Each of a ladder's two hinges is locked by two of these pins, 80,000 a year in all. Heights are from the hinge's middle plane.

- The pin crosses 9.2 mm holes in four steel sheets: the blade's from 0.1 to 2.6 mm and the fork's from 2.8 to 5.3 mm, on both sides of the plane.
- Above, it is fixed for good in a plate that lies from 11.3 to 13.8 mm when locked.
- It bears 6.1 kN across its axis, between fork and blade.
- The plate lifts 12.5 mm. The pin must then be out of the blade, but still in the upper fork sheet.
- Turned 7 degrees about the hinge axis, 27.5 mm away, and let go, the pin must stay up, yet reach at least 0.3 mm into the blade's hole, even when play lets the blade lie 0.4 mm lower. Opening the ladder turns the blade against these 7 degrees: that must push the pin back, after which it rides on the blade and drops into the next hole. Closing the ladder may leave it up, until it is turned back by hand.
- Outdoors, without upkeep.

Locked, the pin is a plain 9 mm cylinder through both shear planes: 6,100/(2 x 63.6) = 48 MPa. That needs no hardening, so I can use ductile 23MnB4, cold headed, and rivet a 6 mm tenon over the plate.

The lower end does the parking. A turn of 7 degrees shifts the pin by 3.4 mm. I mill the end to a conical nose, set 2.9 mm off the axis, beside a flat shoulder. After the turn the nose stands almost central in the fork's hole, while the shoulder has moved over the sheet and rests on it.

The shoulder is at -6.0 mm, so parked pins stand 11.3 mm up. The nose is 3.5 mm long and then reaches 0.8 mm into the blade, or 0.4 mm with the blade at its lowest. At the full 12.5 mm it is 0.4 mm clear of the blade and still in the fork. Its 45 degree flank lets the blade push it back and up, and a chamfer round the shoulder leads the pin into the next hole.

Bare, this steel would rust and stick in its holes, so the pin is zinc plated after milling. A layer of 0.01 mm still leaves 0.18 mm of play.

The part in FreeCAD (millimetres):

```python
"""Lock pin. Riveted in the carrier, in a jig that holds both noses along the pin circle."""

import FreeCAD as App
import Part
from FreeCAD import Vector

SHEET = 2.5
GAP = 0.2
SEAM = 0.1
DISH_DEEP = 2.5
BLADE_Z = SEAM + SHEET
FORK_Z = BLADE_Z + GAP + SHEET
PIN_D = 9
PIN_TENON = 6
PIN_HEAD = 8.5
PIN_END = FORK_Z + 0.7
TRIP, NOSE_OFF, NOSE_TIP, PIN_CHAMFER, CHAMFER_OFF = 0.8, 2.9, 1, 1.2, 0.9
NOSE_L = SHEET + GAP + TRIP
CARRIER_H = 6
CARRIER_Z = FORK_Z + DISH_DEEP + CARRIER_H
RIVETED_H = 1.2


def turned(*points):
    """A round piece from its half section, (radius, z)."""
    section = [Vector(radius, 0, z) for radius, z in points]
    face = Part.Face(Part.makePolygon(section + section[:1]))
    return face.revolve(Vector(0, 0, 0), Vector(0, 0, 1), 360)


UNDER_CARRIER, PIN_TIP = CARRIER_Z - SHEET, -PIN_END - NOSE_L
PIN_SECTION = [(0, PIN_TIP), (PIN_D / 2, PIN_TIP), (PIN_D / 2, UNDER_CARRIER), (PIN_TENON / 2, UNDER_CARRIER)]
NOSE_R, CHAMFER_R = NOSE_TIP / 2 + NOSE_L, PIN_D / 2 - PIN_CHAMFER + CHAMFER_OFF


def nosed(*section):
    """A pin with its nose toward -x, and a chamfer round its shoulder that leads it into the holes."""
    around_nose = turned((NOSE_TIP / 2, PIN_TIP), (PIN_D, PIN_TIP), (PIN_D, -PIN_END), (NOSE_R, -PIN_END))
    chamfer = turned((CHAMFER_R, -PIN_END), (CHAMFER_R + 2, -PIN_END), (CHAMFER_R + 2, 2 - PIN_END))
    return (
        turned(*PIN_SECTION, *section)
        .cut(around_nose.translated(Vector(-NOSE_OFF, 0, 0)))
        .cut(chamfer.translated(Vector(-CHAMFER_OFF, 0, 0)))
    )


top, r = CARRIER_Z + RIVETED_H, PIN_HEAD / 2

result = nosed((PIN_TENON / 2, CARRIER_Z), (r, CARRIER_Z), (r, top - 0.6), (r - 1, top), (0, top))
Part.show(result)
```
